Needed 60,000 times a year: the insulating base for three M4 terminals on a transformer's case, whose halves close round it from front and back with a 53 x 31 mm opening in a 2 mm top wall. From the centre of that top, y rearwards, brass plates 10.4 x 13 x 0.8 mm sit at (-19, 0), (19, 0) and (0, 7), upper faces at z = 3.9, over nuts 7 mm across flats and 3.2 mm high; their tabs fold under at z = -1.3, the screws get 1.2 Nm, and the middle one is at 660 V. A cover, 58.8 x 38.6 mm inside and 12.6 mm high, clicks on by hand and has roof slots 2.6 x 5 mm at (±7.6, 7), where a 1 mm sealing wire must lock it. A moving 1.9 mm lead is soldered at (0, 18.3, -3.8), and its pull must not reach the joint.

Solder heat, screw load and line voltage meet here, so I use flame-retardant glass-filled PBT. It is injection moulded, with slides for the side features.

The floor is 2.2 mm thick. Hexagon pockets, 7.2 mm across flats, stop the nuts turning, and slots take the plates' legs. Rails below hook about 1.5 mm under the case's top wall at each side, so the case halves trap the deck.

Two posts beside the live terminal act as barriers. They end in ears that rise to 15.2 mm through the cover's slots, with 1.3 mm holes just above its roof. Grooves above and fins below lengthen the surface path to the outer terminals.

The end walls carry small conical pips for the cover to click over. Under the rear edge a fork pinches the lead to 1.6 mm ahead of its joint. It opens backwards, and the rear case half then bars the way out.

CAD program (FreeCAD, mm):

```python
"""Deck. Terminal deck; z = 0 lies on the case."""

import math

import FreeCAD as App
import Part
from FreeCAD import Vector

DRAFT = 1
SLOPE = math.tan(math.radians(DRAFT))
PLAY = 0.2
WALL = 2
FACE = 24
EDGE_R = 0.7
LEAD_IN = 0.6
MOUTH_W, MOUTH_D = 52, 31  # width across the rails' necks, depth of the opening that they stand in
COVER_W = 62
COVER_D = 41
COVER_T = 1.2
END_T = 1.6
END_PLAY = 0.15
PIP_R = 1.4
PIP_TIP = 0.3
PIP_H = 0.6
PIP_Z = 1.8
CATCH = 0.3
DECK_W, DECK_D = COVER_W - 2 * (END_T + END_PLAY), COVER_D - 2 * COVER_T - 3 * PLAY
DECK_T, CHEEK_T, CHEEK_H = 2.2, 1.6, 9.8
POST_X, POST_Y, POST_T, POST_L, POST_H, POST_R = 7.6, 7, 2.6, 14, 10.6, 3
EAR_L, EAR_H, EAR_R, SEAL_D, SEAL_Z = 4.8, 15.2, 2.1, 1.3, 13.4
GROOVE_X, GROOVE_Y, GROOVE_W, GROOVE_L = 11, 2.5, 1.6, 22
KEEL_W, FIN_T, FIN_H, FIN_L = 5.6, 1.4, 5.5, MOUTH_D - 5 * PLAY
RAIL_GAP, RAIL_T, RAIL_L = WALL + 0.5, 1.8, MOUTH_D - 2 * PLAY
SEAT_H, SILL_W, SILL_L, SILL_Y = 1.3, 3, 46, (MOUTH_D + DECK_D) / 4
SILL_H = SLOPE * SILL_Y
TERMINAL_X = 19
TERMINALS = [(-TERMINAL_X, 0), (TERMINAL_X, 0), (0, POST_Y)]
PLATE_W, PLATE_L, PLATE_T, BEND_R, SCREW_HOLE = 10.4, 13, 0.8, 0.8, 4.3
PLATE_H = 1.7
LEG_W = 9.6
TAIL_Z = -6
EYE_Y = 11.3
TAB_Z = -DECK_T - SEAT_H - PLATE_T
TAB_Y = PLATE_L / 2 - PLATE_T - BEND_R
NUT_AF = 7
NUT_H = 3.2
LEAD_D = 1.9  # 0.5 mm2 silicone flex
FORK_GAP, FORK_T, FORK_H, FORK_DROP, FORK_ROOT, FORK_TIP = LEAD_D - 0.3, 2.6, 8.5, 3, 11.5, FACE - WALL - 0.5
FORK_DIP = 10  # degrees; aims the loop below the rear shell's top wall as that slides on
FORK_X, FORK_Y = POST_X + (FORK_T - FIN_T) / 2, POST_Y + EYE_Y
HOOK_Z = DECK_T + TAIL_Z - PLATE_T  # a bare end lies against the underside of its tail
FORK_Z = HOOK_Z - FORK_X * math.tan(math.radians(FORK_DIP))


def block(x, y, z, width, length, height, draft=DRAFT):
    """Drafted block, centred on x and y, that narrows from z up, or down if the height is negative."""
    w, l, h = width / 2, length / 2, abs(height)
    d = h * math.tan(math.radians(draft))
    wedge = Part.makeWedge(-w, 0, -l, d - l, d - w, w, h, l, l - d, w - d)
    wedge.Placement = App.Placement(Vector(x, y, z), App.Rotation(Vector(1, 0, 0), math.copysign(90, height)))
    return wedge


def prism(points, along):
    """Closed polygon, extruded along a vector."""
    return Part.Face(Part.makePolygon(points + points[:1])).extrude(along)


def deck_outline(z):
    """The deck's drafted outline at height z."""
    x, y, r = DECK_W / 2 - EDGE_R, DECK_D / 2 - EDGE_R, EDGE_R - SLOPE * z
    corners = [Part.makeCircle(r, Vector(cx, cy, z), Vector(0, 0, 1), start, start + 90)
               for cx, cy, start in ((x, y, 0), (-x, y, 90), (-x, -y, 180), (x, -y, 270))]
    edges = []
    for corner, following in zip(corners, corners[1:] + corners[:1]):
        edges += [corner, Part.makeLine(corner.Vertexes[-1].Point, following.Vertexes[0].Point)]
    return Part.Wire(edges)


def pips(depth):
    """Two flat cones that reach so far into the cover's end walls, which click over them."""
    x = COVER_W / 2 - END_T - SLOPE * PIP_Z + depth - PIP_H
    return [Part.makeCone(PIP_R, PIP_TIP, PIP_H, Vector(side * x, 0, PIP_Z), Vector(side, 0, 0))
            for side in (-1, 1)]


def lead_fork():
    """Reaches under the shell's top wall and pinches the voltage lead in line with its solder eye.
    The lead is pressed in from the open back, and the rear shell then bars the way out."""
    seat = FORK_Y - LEAD_D + FORK_GAP  # room for the squeezed lead to spread
    tip = FORK_TIP - seat
    jaw = FORK_GAP / 2 + SLOPE * tip
    fork = block(FORK_X, (FORK_ROOT + FORK_TIP) / 2, 0, FORK_T, FORK_TIP - FORK_ROOT, -FORK_H)
    # The gap that the shell's wall slides into
    gap = prism([Vector(0, FIN_L / 2, -SILL_H), Vector(0, FIN_L / 2, -FORK_DROP),
                 Vector(0, FACE, -FORK_DROP - PLAY), Vector(0, FACE, 0),
                 Vector(0, SILL_Y, 0), Vector(0, SILL_Y, -SILL_H)], Vector(FORK_X + FORK_T, 0, 0))
    # The slot, with a round floor and a lead-in
    half = [(0, FORK_GAP / 2), (tip - LEAD_IN, jaw), (tip, jaw + LEAD_IN)]
    points = [Vector(-FORK_T, y, z) for y, z in half] + [Vector(-FORK_T, y, -z) for y, z in reversed(half)]
    floor = Part.Arc(points[-1], Vector(-FORK_T, -FORK_GAP / 2, 0), points[0]).toShape()
    slot = Part.Face(Part.Wire([floor] + Part.makePolygon(points).Edges)).extrude(Vector(2 * FORK_T, 0, 0))
    slot.Placement = App.Placement(Vector(FORK_X, seat, FORK_Z), App.Rotation(Vector(0, 1, 0), FORK_DIP))
    return fork.cut(gap).cut(slot)


deck = Part.makeLoft([deck_outline(0), deck_outline(CHEEK_H)], True, True)
deck = deck.cut(block(0, 0, CHEEK_H, DECK_W - 2 * CHEEK_T, 2 * DECK_D, DECK_T - CHEEK_H))
# Barriers beside the voltage terminal, ending in the sealing ears
barriers = []
for length, height, radius in (POST_L, POST_H, POST_R), (EAR_L, EAR_H, EAR_R):
    for x in (-POST_X, POST_X):
        barrier = block(x, POST_Y, DECK_T, POST_T, length, height - DECK_T)
        ends = [e for e in barrier.Edges if e.BoundBox.ZMin > height - 0.01 and e.BoundBox.YLength < 0.01]
        barriers.append(barrier.makeFillet(radius, ends))
deck = deck.multiFuse(barriers).removeSplitter()
deck = deck.cut(Part.makeCylinder(SEAL_D / 2, DECK_W, Vector(-DECK_W / 2, POST_Y, SEAL_Z), Vector(1, 0, 0)))
# Grooves above and fins below give the voltage terminal 14 of creepage to the secondary
fins = [block(side * x, 0, 0, width, FIN_L, -depth)
        for x, width, depth in ((GROOVE_X, KEEL_W, SEAT_H), (POST_X, FIN_T, FIN_H))
        for side in (-1, 1)]
deck = deck.multiFuse(fins).removeSplitter()
for x in (-GROOVE_X, GROOVE_X):
    deck = deck.cut(block(x, GROOVE_Y, DECK_T, GROOVE_W, GROOVE_L, -DECK_T))
# Sills that stand on the shells' drafted top
sills = [block(0, y, 0, SILL_L, SILL_W, -SILL_H, 60) for y in (-SILL_Y, SILL_Y)]
# Rails that hook under the shells' top wall
edge, low = MOUTH_W / 2, -RAIL_GAP - RAIL_T
profile = [(edge - RAIL_T, 0), (edge - RAIL_T + PLAY, low), (edge + WALL, low + PLAY),
           (edge + WALL, -RAIL_GAP), (edge, -RAIL_GAP), (edge, 0)]
rail = prism([Vector(x, -MOUTH_D, z) for x, z in profile], Vector(0, 2 * MOUTH_D, 0))
rail = rail.common(block(0, 0, 0, DECK_W, RAIL_L, low))
rails = [rail, rail.mirror(Vector(0, 0, 0), Vector(1, 0, 0))]
deck = deck.multiFuse(sills + rails + pips(CATCH) + [lead_fork()]).removeSplitter()
# Seats for the plates and their tabs, nut pockets, screw holes and leg slots
seat = DECK_T + PLATE_H - PLATE_T
seats = [block(x, y, level, PLATE_W + 2 * PLAY, 2 * TAB_Y + PLAY, height)
         for level, height in ((DECK_T, PLATE_H - PLATE_T), (0, -SEAT_H))
         for x, y in TERMINALS]
deck = deck.multiFuse(seats).removeSplitter()
nut_r = (NUT_AF + PLAY) / 2 / math.cos(math.radians(30))
hole_r = SCREW_HOLE / 2 + PLAY / 2
for x, y in TERMINALS:
    corners = [Vector(x + nut_r * math.cos(math.radians(a)), y + nut_r * math.sin(math.radians(a)), seat)
               for a in range(30, 390, 60)]
    deck = deck.cut(prism(corners, Vector(0, 0, -NUT_H - PLAY / 2)))
    deck = deck.cut(Part.makeCone(hole_r, hole_r + SLOPE * TAB_Z, -TAB_Z, Vector(x, y, DECK_T), Vector(0, 0, -1)))
    for side in (-1, 1):
        deck = deck.cut(block(x, y + side * (PLATE_L - PLATE_T) / 2, DECK_T,
                              LEG_W + 1.5 * PLAY, PLATE_T + 1.5 * PLAY, TAB_Z))

result = deck.removeSplitter()
Part.show(result)
```
